Four of these go into each paper punch, 800,000 a year. Each one joins a sliding head to its die plate, guides the pair along the base and carries a click spring below. The datum is the die plate's underside, which slides on the base.

Above it are the steel plate, 1.5 mm, and the zinc head, 4 mm, both with 3.2 mm holes. The head offers a flat lug 8 mm across on top. Below is the base's 2 mm floor with a slot 5.3 mm wide, in which the piece slides; the slot's ends stop it when a finger pushes the head home.

The spring is a 0.25 mm leaf with 5.3 mm holes. It must hang 1.5 mm under the floor, and needs 19 mm free between two of these pieces, which stand 26 mm apart. It pulls down with about 6 N on each. Everything is put in from below and closed from above, indoors and dry.

Three jobs at three levels suggest a shoulder rivet. It is cold headed from C10C wire, soft enough to be spun over, and zinc plated.

The 5 mm shoulder slides in the 5.3 mm slot. Its upper face is wider than the 3.2 mm hole and clamps the plate to the head. Its length is the floor, the gap and the leaf together: 2 + 1.5 + 0.25 = 3.75 mm, so tightening the rivet never pinches the base.

The bottom head is 7 mm across, which holds the leaf's 5.3 mm hole and leaves exactly 26 − 7 = 19 mm for it to bend. It is 1.3 mm high.

The 3 mm tail passes through 5.5 mm of plate and casting. It is set on the lug to a rounded head 4.8 mm across and 1.2 mm high.

The part in CadQuery (millimetres):

```python
"""Head rivet. Shoulder rivet as set, about its shoulder's face; with tail_l, as it is headed."""

import cadquery as cq

BASE_T = 2
DIE_T = 1.5
ROOF_H = 4
POST_D = 5
POST_HEAD_D = 7
POST_HEAD_H = 1.3
TAIL_D = 3
SET_D = 4.8
SET_H = 1.2
LEAF_T = 0.25
LEAF_GAP = 1.5
POST_L = BASE_T + LEAF_GAP + LEAF_T
tail_l = None

grip = DIE_T + ROOF_H
rivet = (
    cq.Workplane("XY", origin=(0, 0, -POST_L - POST_HEAD_H))
    .circle(POST_HEAD_D / 2)
    .extrude(POST_HEAD_H)
    .faces(">Z")
    .workplane()
    .circle(POST_D / 2)
    .extrude(POST_L)
    .faces(">Z")
    .workplane()
    .circle(TAIL_D / 2)
    .extrude(tail_l or grip)
)
if not tail_l:
    rivet = (
        rivet.faces(">Z")
        .workplane()
        .circle(SET_D / 2)
        .extrude(SET_H)
        .faces(">Z")
        .edges()
        .fillet(SET_H / 2)
    )

result = rivet
```
